Two a year: the last gear of an inspection arm's shoulder. It swings the arm through 150 degrees at 15 degrees per second, with 60 N m rated and 90 peak, in both directions.

The pinion has 18 teeth of module 1.25, 20 degrees, 16 mm wide; its axis is 56.25 mm from the shoulder's. The arm's shaft is 20 mm, with two opposite keys 6 wide and 16 long that stand 2.5 mm proud.

Set zero at the outer end of the shaft's seat. At +17 is a bearing whose inner ring, 27 mm across, locates the gear; nothing else there may be touched. The pinion's teeth run from 0.5 to 16.5. It turns in two fixed bushes 22 mm across, whose ends face each other at 0 and +17; the gear must clear both. The case leaves a round room 97 mm in diameter, from -5 to +17. It is greased and closed. Play at the shoulder shows at the camera, so the seat must not work loose.

The centre distance and pinion fix 72 teeth and a 4:1 ratio. At 90 N m the tooth force is 90 / 0.045 = 2 kN. Over 15.5 mm of shared face that bends a tooth with about 240 MPa, too much for aluminium over many swings. So the gear is 42CrMo4, hobbed, with induction-hardened teeth.

The teeth are 15.5 mm wide, from +0.5 to +16. A boss 27 mm across stands 1 mm further and meets only the bearing's inner ring, which keeps the teeth off the case.

On the outer side the pinion's bush ends at 0, and the gear's tips, 46.25 mm from the shoulder's axis, overlap it by 1 mm. Teeth that started at 0 would rub on it. So teeth and rim are set back 0.5 mm there, and start at +0.5; the hub stays at 0, and the shared face is 15.5 mm.

Two keyways share the torque, with 180 MPa on the keys at peak. The bore is ground 0.02 over the shaft, a gap for retaining compound, so the keys do not rattle when the load reverses.

To save weight, the web is recessed to 8 mm from the hub's outer end, between 36 and 77 mm diameter, and has six 18 mm holes. About 5 mm of rim remains under the teeth.

CAD program (build123d, mm):

```python
"""Shoulder gear."""

import math
from functools import cache
from build123d import *

SHAFT_D = 20
KEYS = {6: (2, 2, 1.2), 8: (3, 3, 1.8), 10: (3, 3, 1.8), 12: (4, 4, 2.5), 15: (5, 5, 3), 20: (6, 6, 3.5), 35: (8, 7, 4)}  # DIN 6885: width, height, seat
SLIP = 0.04
BACKLASH = 0.12
SHOULDER_GEARS = (1.25, 72, 18)
SHOULDER_HUB_D, SHOULDER_RECESS = 36, (77, 8)
Z = Vector(0, 0, 1)
ON_BASE = (Align.CENTER, Align.CENTER, Align.MIN)


def polar(radius, angle):
    return radius * math.cos(math.radians(angle)), radius * math.sin(math.radians(angle))


def bolt_circle(diameter, count, start=0):
    return [polar(diameter / 2, start + 360 * k / count) for k in range(count)]


def level(points, z):
    return [(x, y, z) for x, y in points]


def drill(mouths, way, diameter, depth, sink=None):
    """Holes from each mouth along way; sink is the diameter of a 90 degree countersink."""
    with Locations(*[Plane(origin=mouth, z_dir=way).location for mouth in mouths]):
        Cylinder(diameter / 2, depth, align=ON_BASE, mode=Mode.SUBTRACT)
        if sink:
            Cone(sink / 2, diameter / 2, (sink - diameter) / 2, align=ON_BASE, mode=Mode.SUBTRACT)


def pierce(points, diameter):
    """Round holes in the open sketch."""
    with Locations(*points):
        Circle(diameter / 2, mode=Mode.SUBTRACT)


def turned(start, outside, inside=(), lead=0.5):
    """Half section of a round piece about z. outside and inside: (diameter, up to z) from start on. Edges get a lead-in."""
    def steps(rows):
        return [(d / 2, z) for (d, to), at in zip(rows, [start, *(to for _, to in rows)]) for z in (at, to)]

    corners = steps(outside) + steps(inside or [(0, outside[-1][1])])[::-1]
    outline = []
    for a, b, c in zip([corners[-1], *corners], corners, [*corners[1:], corners[0]]):
        back, on = Vector(a) - Vector(b), Vector(c) - Vector(b)
        convex = on.cross(back).Z > 0 and b[0] > 0 and min(back.length, on.length) > 2.1 * lead > 0
        outline += [Vector(b) + way.normalized() * lead for way in (back, on)] if convex else [Vector(b)]
    with BuildSketch(Plane.XZ) as section:
        Polygon(*outline, align=None)
    return section.sketch


def keyway_to(bore):
    width, height, seat = KEYS[bore]
    return bore / 2 + height - seat + 0.2


def keyway(bore, start, end, twin=False):
    """Keyway in a hub about z, toward +x; its twin lies toward -x."""
    with Locations((0, 0, start)):
        Box(keyway_to(bore) * (1 + twin), KEYS[bore][0], end - start, align=(Align.CENTER if twin else Align.MIN, Align.CENTER, Align.MIN), mode=Mode.SUBTRACT)


def tooth_outline(module, teeth, z=0, helix=0, backlash=BACKLASH, addendum=1):
    """Involute teeth of 20 degrees, one centred on +x."""
    pitch = module * teeth / 2 / math.cos(math.radians(helix))
    base, root, tip = pitch * math.cos(math.radians(20)), pitch - 1.25 * module, pitch + addendum * module

    def half(r):
        roll = math.acos(min(base / r, 1))
        return 90 / teeth + math.degrees(math.tan(math.radians(20)) - math.radians(20) - math.tan(roll) + roll - backlash / 2 / pitch)

    foot = max(base, root)
    flank = [(r, half(r)) for r in (foot, (foot + tip) / 2, tip)]
    step = 360 / teeth
    with BuildLine() as tooth:
        for side in (-1, 1):
            ThreePointArc(*[polar(r, side * a) for r, a in flank])
            if foot > root:
                Line(polar(root, side * half(foot)), polar(foot, side * half(foot)))
        Line(polar(tip, -half(tip)), polar(tip, half(tip)))
        Line(polar(root, half(foot)), polar(root, step - half(foot)))
    return Face(Wire([Pos(0, 0, z) * Rot(0, 0, k * step) * edge for k in range(teeth) for edge in tooth.edges()]))


def spur_gear(module, teeth, face, bore, hub_d=0, hub=None, tight=0, twin=False):
    """Teeth over face (from, to), with a keyed bore; the hub runs over hub (from, to)."""
    start, end = hub or face
    with BuildPart() as gear:
        extrude(tooth_outline(module, teeth, face[0]), amount=face[1] - face[0], dir=Z)
        if hub:
            revolve(turned(start, [(hub_d, end)]), Axis.Z)
        drill([(0, 0, start)], Z, bore - tight, end - start)
        keyway(bore, start, end, twin)
    return gear.part


def recess(size, hub_d, start):
    """Thins the web of the open gear, from z = start up."""
    with BuildSketch(Plane.XY.offset(start)) as web:
        Circle(size[0] / 2)
        pierce([(0, 0)], hub_d)
    extrude(web.sketch, amount=size[1], mode=Mode.SUBTRACT)


SHOULDER_GEAR_L = 17


@cache
def make_shoulder_gear():
    module, teeth, _ = SHOULDER_GEARS
    with BuildPart() as gear:
        add(spur_gear(module, teeth, (0, SHOULDER_GEAR_L - 1), SHAFT_D, 27, (0, SHOULDER_GEAR_L), tight=-SLIP / 2, twin=True))
        recess(SHOULDER_RECESS, SHOULDER_HUB_D, 0)
        recess((module * (teeth + 3), 0.5), SHOULDER_HUB_D, 0)  # sets teeth and rim back from the pinion's bush
        drill(level(bolt_circle(57, 6, 30), 0), Z, 18, SHOULDER_GEAR_L)
    return gear.part


result = make_shoulder_gear()
```
